A drone's food box has a metal frame. This member closes its lower rear edge, between two corner posts of 20 × 20 mm that stand 280 mm apart, and is welded to both. Datum: the middle of the member's axis, x along it, y aft, z up, in mm.
- The box's floor panel lies on it at z = 10, and the rear panel against it at y = 10. The rear panel must run flush onto the posts.
- The rear panel is held by 2.4 mm blind rivets at x = −120, 0 and 120, at mid height.
- A sensor case hangs below, by 2.9 mm thread-forming screws at x = ±42, on the centreline.
- Worst load: all 45 N of food at mid span.
- One for each of 300 aircraft a year.

The panels fix two faces at 10 mm from the axis, and the posts are 20 mm square. A 20 × 20 mm tube therefore lies flush with the posts and joins them face to face.

A 1 mm wall is enough. The full 45 N at mid span gives 45 × 280 / 4 = 3,150 N mm, and over 459 mm³ that is 7 MPa. I take 6063-T6, a common alloy for thin square tube that also welds well.

The piece is sawn to 280 mm and drilled. Three 2.5 mm holes in the aft face take the rivets. Two 2.3 mm holes in the underside are core holes, in which the sensor's screws form their own thread. Each hole goes through one wall only, so the opposite faces stay closed.

The model, in CadQuery:

```python
"""Rear rail, about its middle. Here its length runs along z, with x up and y aft."""

import cadquery as cq

PILOT = {2.2: 1.8, 2.9: 2.3}  # core hole for each thread-forming screw
BOX_W = 320
BAR, BAR_WALL = 20, 1
RIVET_D = 2.4
REAR_RIVET_X = (-120, 0, 120)
SENSOR_SCREW_X = 42

SIDES = (1, -1)
INNER_W = BOX_W - 2 * BAR
RIVET_HOLE = RIVET_D + 0.1
length = INNER_W

top_holes = (
    cq.Workplane("XZ", origin=(0, BAR / 2, 0))
    .pushPoints([(0, x) for x in REAR_RIVET_X])
    .circle(RIVET_HOLE / 2)
    .extrude(2)
)
sensor_holes = (
    cq.Workplane("YZ", origin=(-BAR / 2, 0, 0))
    .pushPoints([(0, s * SENSOR_SCREW_X) for s in SIDES])
    .circle(PILOT[2.9] / 2)
    .extrude(2)
)

bar = (
    cq.Workplane("XY")
    .rect(BAR, BAR)
    .rect(BAR - 2 * BAR_WALL, BAR - 2 * BAR_WALL)
    .extrude(length / 2, both=True)
    .cut(top_holes)
    .cut(sensor_holes)
)

result = bar
```
